The pump of a microplate dispenser rides up and down on a ball rail. We need the upright that holds this rail. Heights are from its foot, x forward from the rail's centre line, which is to the right as you face the rail.

- Rail: 92 mm long, 12 mm wide, centred at height 59, with M4 threads from behind at 12.5 and 37.5 mm either side of its middle. It must stand square to the foot.
- The carriage is 45.4 mm long; its body begins 3 mm off the rail's seat. It must stop after 24 mm each way, against a motor that stalls at 90 N.
- The plate below has 4.5 mm holes at x -18 and 4, 6 mm behind the rail's seat, and 3.03 mm dowel holes at the same x, 2 mm in front of it.
- An M5 x 0.5 home sensor sits at x -20, height 103.
- Unhooking the cassette pulls toward the column's back with 29 N, at height 95 and x 155.
- Quantity: 1,000 a year.

What counts here is that the rail stands square and stays so. I mill the column from one piece of 6061, 38 mm wide and 114 mm high, and anodise it black.

Behind the rail it is 12 mm thick. The rail lies against a shoulder 1.5 mm high, so its screws only clamp. Their counterbores leave 3 mm of metal, and an M4 x 8 reaches 5 mm into the rail.

Above and below the rail the column steps out toward the carriage by 6 mm. These lugs are 93.4 mm apart: the carriage's 45.4 mm plus 48 mm of travel. They overlap the carriage's body by 3 mm and stop it without any added part.

The lower lug also deepens the foot to 18 mm, which makes room for two pressed dowels in front of the screws. The cassette's pull twists the foot, and the dowels, 22 mm apart, can take it: 29 x 173 / 22 = 228 N on the one at x 4, and 29 N less on the other. It also tips the column over its back edge, which loads the two M4 screws with 29 x 95 / 6 = 460 N together, well within their preload.

The part in OpenSCAD (millimetres):

```openscad
// Column. The lugs above and below the rail stop the carriage.
// The solid's origin: x = -68 is the rail's centre line, y = 0 the rail's seat
// with the back at +y, and z = 0 the rail's middle, 59 above the foot.
// The heights named below are the machine's, in which the foot is at 91.

$fn = 96;
eps = 0.01;

PITCH = 0.7;  // M4
CLEAR = 4.5;  // M4
PRESS = 0.02;
SHOULDER = 1.5;
FLANGE_Z = 66;
BASE_T = 4;
BASE_Z = FLANGE_Z + BASE_T;
RAIL_W = 12;
RAIL_H = 13;
RAIL_PITCH = 25;
CARRIAGE_L = 45.4;
SLIDE_Z = BASE_Z + RAIL_H;
ROW_T = 8;
ROW_TOP = SLIDE_Z + ROW_T;
LIFT_TRAVEL = 24;
LIFT_RAIL_X = -68;
LIFT_RAIL_L = 92;
COLUMN_T = 12;
COLUMN_X = [-94, -56];
COLUMN_TOP = 205;
COLUMN_SCREWS = [-86, -64];
LIFT_SENSOR = [-88, 194];
PUMP_Z = 150;

reach = LIFT_TRAVEL + CARRIAGE_L / 2;
bottom = ROW_TOP - PUMP_Z;
top = COLUMN_TOP - PUMP_Z;

function rail_holes(length) =
    let (count = floor((length - 10) / RAIL_PITCH) + 1)
    [for (k = [0 : count - 1]) (k - (count - 1) / 2) * RAIL_PITCH];

// A block between the given limits.
module slab(x, y, z) {
    translate([x[0], y[0], z[0]])
        cube([x[1] - x[0], y[1] - y[0], z[1] - z[0]]);
}

// A hole down from the origin.
module hole(d, depth) {
    translate([0, 0, -depth])
        cylinder(d = d, h = depth + eps);
}

// Blind thread, with the tap drill's hole under it.
module tapped(d, depth) {
    hole(d, depth);
    hole(d - PITCH, depth + 3 * PITCH);
}

// Blind seat for a pressed dowel 3 x 10, with the drill's hole under it.
module dowelled() {
    hole(3 - PRESS, 5);
    hole(2.7, 6.5);
}

module counterbored(d, depth, sink) {
    hole(CLEAR, depth);
    hole(2 * d, sink);
}

// Places on the back face, drilled towards the rail.
module at_back(x, z) {
    translate([x, COLUMN_T, z]) rotate([-90, 0, 0]) children();
}

// Places on the bottom face, drilled upwards.
module at_bottom(x, y) {
    translate([x, y, bottom]) rotate([180, 0, 0]) children();
}

difference() {
    slab(COLUMN_X, [-6, COLUMN_T], [bottom, top]);

    slab([COLUMN_X[0] - eps, COLUMN_X[1] + eps], [-6 - eps, 0], [-reach, reach]);

    for (z = rail_holes(LIFT_RAIL_L))
        at_back(LIFT_RAIL_X, z) counterbored(4, COLUMN_T + eps, COLUMN_T - 3);
    at_back(LIFT_SENSOR[0], LIFT_SENSOR[1] - PUMP_Z) hole(5, COLUMN_T + eps);

    for (x = COLUMN_SCREWS) {
        at_bottom(x, COLUMN_T / 2) tapped(4, 9.5);
        at_bottom(x, -2) dowelled();
    }
}

// shoulder for the rail
slab([LIFT_RAIL_X + RAIL_W / 2, COLUMN_X[1]], [-SHOULDER, eps], [18 - reach, reach - 18]);
```
